A glazed safety door of about 5 kg fills an opening 610 mm wide between two upright members and needs 3 mm of play on each side. Design the horizontal member used at its top and bottom. The door's uprights are 30 mm square slotted profile with M8 threads in their ends; their centre lines lie 15 mm in from the door's edges. A 5 mm pane must be held along the whole inner side, and the top member also takes a steel keeper on two M6 screws, pulled by a 50 N magnet. Plastic caps 2 mm thick close the ends. The shop doesn't weld, and makes 40 of these a year.

Slotted 30 mm profile does three jobs with one section: its slot holds the pane, takes the nuts for the keeper and receives the heads of the corner screws. So the member is a sawn length with two holes.

The door is 610 - 6 = 604 mm wide, and two caps take 4, which leaves 600 mm. The member runs the full width, with the uprights standing between top and bottom. Their M8 button screws slide into its slot from the end.

To tighten them, a key must pass through the member. A 6 mm hole, 13 mm from each end, lies right over the upright's centre and lets a 5 mm hexagon key through. No thread is needed here, because the corner screws sit in the uprights.

The model, in OpenSCAD:

```openscad
// Guard door rail.

$fn = 96;
eps = 0.01;

BAR = 30;  // cell of the profile series, slot 8
SLOT_W = 8.2;
CORE_D = 6.8;
KEY_HOLE = 6;
PROFILE_R = 2;
lip = 2.5;
chamber = 8;  // half chamber
wall = 3;     // chamber wall
core = 6;     // half core
HALF = BAR / 2;
CAP_T = 2;
GUARD_END = 1980;
GUARD_MULLION_X = 1325;
GAP = 3;
GUARD_DOOR_W = GUARD_END - BAR - GUARD_MULLION_X - HALF - 2 * GAP;

// A right half's corners, followed by their mirror images.
function symmetric(half) =
    concat(half, [for (i = [len(half) - 1 : -1 : 0]) [-half[i][0], half[i][1]]]);

module slot() {
    knee = HALF - lip - wall;
    floor_w = chamber - knee + core;
    polygon(symmetric([
        [SLOT_W / 2, HALF + eps],
        [SLOT_W / 2, HALF - lip],
        [chamber, HALF - lip],
        [chamber, knee],
        [floor_w, core]
    ]));
}

// Slotted aluminium profile of one cell.
module profile_section() {
    difference() {
        offset(r = PROFILE_R)
            square(BAR - 2 * PROFILE_R, center = true);
        for (angle = [0 : 90 : 270])
            rotate(angle) slot();
        circle(d = CORE_D);
    }
}

// A length of profile along Z, with cross holes for the connectors' key.
module profile(length, keys_y) {
    difference() {
        linear_extrude(length) profile_section();
        for (z = keys_y)
            translate([0, 0, z])
                rotate([90, 0, 0])
                    cylinder(d = KEY_HOLE, h = BAR + 2 * eps, center = true);
    }
}

width = GUARD_DOOR_W;

profile(width - 2 * CAP_T, keys_y = [HALF - CAP_T, width - HALF - CAP_T]);
```
